An air cylinder feeds a robot's screwdriver along a rail, and this bracket holds the cylinder to the tool's upright back plate. Use the plate's front face and top edge as datum. The cylinder stands on the bracket, level with that top edge, on an axis 38 mm in front of the plate. Its M16 nose is 19 mm long and takes a nut 24 mm across flats and 8 mm thick from below. The plate is 60 mm wide and has two M4 screws from behind, 20 mm either side of its middle and 15 mm below the edge, standing out 8.5 mm. The cylinder pushes with 120 N and pulls back with 104 N, at every screw driven. Yearly 1,000, used indoors and moved about by the robot.

The load hangs 38 mm out from two screws, so the bracket needs a deep root and a light tip. I mill it from 6061 plate and anodise it black.

The shelf is 10 mm thick: with the 8 mm nut that uses 18 of the nose's 19 mm. The hole is 16.2 mm. The shelf stays 60 mm wide for 26 mm from the plate, then tapers to 24 mm at its tip, 16 mm beyond the cylinder's axis.

At the plate a heel 13 mm deep goes down 20 mm and takes the M4 threads below the shelf. Pulling back is the harder case for them: the bracket tips about the heel's lower edge, 5 mm under the screws, so 104 × 38 / 5 = 790 N, or 395 N each, still far below an M4's preload. In front of the heel the shelf sees 120 × 25 / 1,000 = 3 MPa. The nut keeps 11 mm clear of the heel, for a thin spanner.

The model, in FreeCAD:

```python
"""Cylinder bracket. x points forward and z up: the back plate's front face lies at x = 22, its top edge at z = 154 and its middle at y = 0."""

import FreeCAD as App
import Part
from FreeCAD import Vector

TOOL_PLATE = 10
BACK_THICKNESS = 12
BACK_WIDTH = 60
BACK_TOP = 154
RAIL_X = TOOL_PLATE + BACK_THICKNESS
ROD_X = 60
CYLINDER_NOSE, BRACKET_HEEL = 16, 13


def grid_of(xs, ys):
    return [(x, y) for x in xs for y in ys]


def plate(corners, thickness):
    """A plate down from BACK_TOP that is symmetric about the x axis, from the corners (x, y, radius) of one half."""
    points = [Vector(x, -y, BACK_TOP) for x, y, radius in corners]
    points += [Vector(x, y, BACK_TOP) for x, y, radius in corners[::-1]]
    solid = Part.Face(Part.makePolygon(points + points[:1])).extrude(Vector(0, 0, -thickness))
    for x, y, radius in corners:
        edges = [e for e in solid.Edges
                 if abs(e.CenterOfMass.x - x) < 1e-4 and abs(abs(e.CenterOfMass.y) - y) < 1e-4]
        solid = solid.makeFillet(radius, edges)
    return solid


BRACKET_SCREWS = grid_of((-20, 20), [BACK_TOP - 1.5 * TOOL_PLATE])


def cylinder_bracket_holes():
    nose = Part.makeCylinder((CYLINDER_NOSE + 0.2) / 2, TOOL_PLATE, Vector(ROD_X, 0, BACK_TOP - TOOL_PLATE))
    screws = [Part.makeCylinder(4 / 2, BRACKET_HEEL, Vector(RAIL_X, y, z), Vector(1, 0, 0)) for y, z in BRACKET_SCREWS]
    return [nose, *screws]


bracket = plate([(RAIL_X, BACK_WIDTH / 2, 1), (48, BACK_WIDTH / 2, 3), (ROD_X + 16, 12, 4)], TOOL_PLATE)
heel = plate([(RAIL_X, BACK_WIDTH / 2, 1), (RAIL_X + BRACKET_HEEL, BACK_WIDTH / 2, 1)], 2 * TOOL_PLATE)
bracket = bracket.fuse(heel).removeSplitter()
for hole in cylinder_bracket_holes():
    bracket = bracket.cut(hole)

result = bracket
Part.show(result)
```
